Three of these wheels share the load in a 10 to 1 planetary stage, and the suit has eight such stages, so we need 48 a year. The sun has 15 teeth of module 0.6 with a profile shift of +0.5; the fixed ring has 135. The centre distance is 22.5 mm.

Each wheel turns on a bronze bush, 8.03 mm outside, which is pressed into it and runs on a 6 mm pin. The bush's flange lies under the wheel, with its upper face 14 mm above the drive's mounting face; the pin's head starts at 20.3. Sun and ring are in reach over that whole height.

At its peak the sun gets 6.8 N m. The wheel turns at about 22 rpm on its pin, in grease. These drives are worn on the body, so grams count.

The tooth numbers follow from the neighbours: (135 − 15) / 2 = 60 teeth. The shift is −0.5, so that the sun's +0.5 leaves the centre distance at 22.5 mm. The tip circle is 36.6 mm.

6.8 N m on the sun's 4.5 mm pitch radius is 1,510 N, or 504 N a wheel. On a face 6 mm wide, with a form factor of about 0.38 at that shift, the tooth bends at some 370 MPa. So I take 42CrMo4, hobbed and hardened, and grind the 8 mm bore afterwards to true it for the bush. The 6 mm face leaves 0.3 mm under the pin's head.

Only rim and hub need the full width. From one side I turn the middle down to a web 2 mm thick, between a 12 mm hub and a rim that starts at 31 mm, which leaves about 1.4 mm of steel under the teeth. Six 8 mm holes in the web take out more weight.

CAD program (build123d, mm):

```python
"""Planet. z = 0 is its lower face, on the bush's flange, 14 mm above the drive's mounting face; z runs toward the pin's head."""

import math
from build123d import *

MODULE = 0.6
PLANET_TEETH = 60
SHIFT = 0.5
BACKLASH = 0.04
PLANET_W = 6
PLANET_BORE = 8


def sin(angle):
    return math.sin(math.radians(angle))


def cos(angle):
    return math.cos(math.radians(angle))


def polar(radius, angle):
    return radius * cos(angle), radius * sin(angle)


def above(z, points=((0, 0),)):
    """Places on a face that looks up."""
    return [Pos(x, y, z) for x, y in points]


def below(z, points=((0, 0),)):
    """Places on a face that looks down."""
    return [Pos(x, y, z) * Rot(180, 0, 0) for x, y in points]


def corners(profile):
    """The (radius, z) corners of a turned section, given as (diameter, z) or (diameter, z, chamfer)."""
    points, out = [Vector(p[0] / 2, p[1]) for p in profile], []
    for k, (point, row) in enumerate(zip(points, profile)):
        ends = (points[k - 1], points[(k + 1) % len(points)])
        out += [point + (end - point).normalized() * row[2] for end in ends] if len(row) == 3 else [point]
    return [(p.X, p.Y) for p in out]


def half_section(profile):
    """The sketch that is revolved for a turned piece."""
    with BuildSketch(Plane.XZ) as sketch:
        with BuildLine():
            Polyline(*corners(profile), close=True)
        make_face()
    return sketch.sketch


def tube(bore, outside, z0, z1):
    return [(bore, z0), (outside, z0), (outside, z1), (bore, z1)]


def tooth_flank(teeth, shift, root, tip, backlash):
    """Three (radius, half angle) points of a 20 degree involute tooth, from root to tip."""
    base = MODULE * teeth / 2 * cos(20)
    involute = lambda radius: math.sqrt((radius / base) ** 2 - 1) - math.acos(base / radius)
    half = (math.pi / 2 + 2 * shift * sin(20) / cos(20) - backlash / MODULE) / teeth + involute(MODULE * teeth / 2)
    start = max(root, base)
    return [(r, math.degrees(half - involute(r))) for r in (start, 0.6 * start + 0.4 * tip, tip)]


def gear_face(teeth, shift):
    root, tip, pitch = MODULE * (teeth / 2 + shift - 1.25), MODULE * (teeth / 2 + shift + 1), 360 / teeth
    flank, edges = tooth_flank(teeth, shift, root, tip, BACKLASH), []
    foot = flank[0][1]
    for at in (k * pitch for k in range(teeth)):
        for way in (-1, 1):
            edges.append(Edge.make_three_point_arc(*[polar(r, at + way * half) for r, half in flank]))
            if flank[0][0] > root:
                edges.append(Edge.make_line(polar(root, at + way * foot), polar(flank[0][0], at + way * foot)))
        edges.append(Edge.make_line(polar(tip, at - flank[2][1]), polar(tip, at + flank[2][1])))
        edges.append(Edge.make_line(polar(root, at + foot), polar(root, at + pitch - foot)))
    return Face(Wire(edges))


PLANET_WEB = (12, 31, 2)  # hub, rim and thickness

with BuildPart() as part:
    extrude(gear_face(PLANET_TEETH, -SHIFT), amount=PLANET_W, dir=(0, 0, 1))
    with Locations(*above(PLANET_W), *below(0)):
        CounterSinkHole(PLANET_BORE / 2, PLANET_BORE / 2 + 0.3, counter_sink_angle=90)
    with PolarLocations(10.8, 6):
        Hole(4)
    revolve(half_section(tube(*PLANET_WEB, PLANET_W)), Axis.Z, mode=Mode.SUBTRACT)

result = part.part
```
